A magnetic switch has to be clamped to the side of a cylinder barrel and slid along it for setting. Please design the piece between the two.

Distances are from the cylinder's axis. The barrel is 37 mm long and has a dovetail slot from end to end: 10 mm wide at its floor, 23 mm out, and 7.2 mm wide at its mouth, 25.5 mm out. End pieces close both ends of the slot and clamp the barrel, and they must not clamp this part instead. The switch's jaws grip a dovetail head that is 9.2 mm wide at 31.5 mm out and narrows to 6 mm at 28.5 mm.

It must sit without rattle, and the slot's sides vary a little from barrel to barrel. It may not disturb a magnetic field. The switch weighs a few grams, but people lean on it when cleaning. 3,000 a year, hosed daily.

Two dovetails back to back, one for the slot and one for the switch, make a constant section, so the rail is extruded. Aluminium 6063 does not disturb the magnet, and anodising protects it from the wash.

The foot stops 0.4 mm short of the slot's floor. Two M3 set screws go through the rail, 6 mm from each end, and press on that floor. They jack the rail outward until its flanks wedge under the slot's lips. That takes up the play whatever the slot's exact width, and the barrel needs no holes. The neck is 6 mm wide, which leaves 1.5 mm beside each thread, so the screws are tightened only lightly.

At 36.6 mm the rail is 0.4 mm shorter than the barrel. The end pieces then clamp the barrel alone, yet the rail cannot slide out. Its outer corners have a 0.4 mm radius, which suits the die. After sawing, its only machining is the two tapped holes.

CAD program (CadQuery, mm):

```python
"""Sensor rail."""

import cadquery as cq

M3 = 3
SLOT_FLOOR = (23, 5)
SLOT_MOUTH = (25.5, 3.6)
RAIL_NECK, RAIL_HEAD = (28.5, 3), (31.5, 4.6)
RAIL_LIFT, RAIL_L, RAIL_R = 0.4, 36.6, 0.4
RAIL_SCREW_INSET = 6
RAIL_SCREWS = (RAIL_SCREW_INSET, RAIL_L - RAIL_SCREW_INSET)


def rail_corners():
    """A dovetail foot for the barrel's slot, and a dovetail head for the switch."""
    (floor, wide), (mouth, narrow) = SLOT_FLOOR, SLOT_MOUTH
    flank = lambda out: wide - (out - floor) * (wide - narrow) / (mouth - floor)
    neck = floor + (wide - RAIL_NECK[1]) * (mouth - floor) / (wide - narrow)
    half = [(floor + RAIL_LIFT, flank(floor + RAIL_LIFT)), (neck, RAIL_NECK[1]), RAIL_NECK, RAIL_HEAD]
    return [(-out, w) for out, w in half] + [(-out, -w) for out, w in reversed(half)]


rail = (
    cq.Workplane("XY")
    .polyline(rail_corners())
    .close()
    .extrude(RAIL_L)
    .edges("|Z")
    .edges("<X or >X")
    .fillet(RAIL_R)
)

screws = (
    cq.Workplane("YZ")
    .pushPoints([(0, along) for along in RAIL_SCREWS])
    .circle(M3 / 2)
    .extrude(-RAIL_HEAD[0] - 1)
)

result = rail.cut(screws)
```
